A connector on top of a motor housing has to be sealed against splashed coolant and oil. Its flange is 34.9 mm square and sits on a flat machined face, held by four M2.5 screws on a 27 mm square. Its rear barrel, 25.4 mm across, drops through a 26 mm hole in that face. The next connector's seal begins 30 mm from this one's centre. The face gets hot in hard service, and the seal is renewed whenever the connector comes off. Yearly need: 1,000.

Flat nitrile sheet, 1 mm thick, is enough between two flat faces. It stands coolant and oil, and it is soft enough for four small screws to squeeze it to about 0.8 mm. Heat ages it in time, which is acceptable for a piece that is renewed with the connector.

Die cutting gives the outline and all five holes in one stroke. The middle hole matches the 26 mm opening, so no rubber hangs in the way of the barrel. The screw holes are 3 mm, which leaves 4.6 mm of sealing land between each of them and the opening. The outline is 39 mm square, so the rubber shows about 2 mm all round the flange and a missing or crooked gasket is seen at once.

The model, in FreeCAD:

```python
"""Small gasket."""

import FreeCAD as App
import Part
from FreeCAD import Vector

CLEARANCE = {2.5: 3.0, 3: 3.4, 4: 4.5, 5: 5.5}
GASKET_T = 1
SHELL_18 = (34.9, 27, 28.6, 24, 25.4, 26)
SEAT_W = 39
SEAT_R = 1
shell = SHELL_18
corner = SEAT_R

_, screws, *_, hole = shell
gasket = Part.makeBox(SEAT_W, SEAT_W, GASKET_T, Vector(-SEAT_W / 2, -SEAT_W / 2, 0))
upright = [e for e in gasket.Edges if e.BoundBox.ZLength > GASKET_T / 2]
gasket = gasket.makeFillet(corner, upright)

holes = [Part.makeCylinder(hole / 2, GASKET_T + 2, Vector(0, 0, -1))]
for x in (-screws / 2, screws / 2):
    for y in (-screws / 2, screws / 2):
        holes.append(Part.makeCylinder(CLEARANCE[2.5] / 2, GASKET_T + 2, Vector(x, y, -1)))
gasket = gasket.cut(holes)

result = gasket
Part.show(result)
```
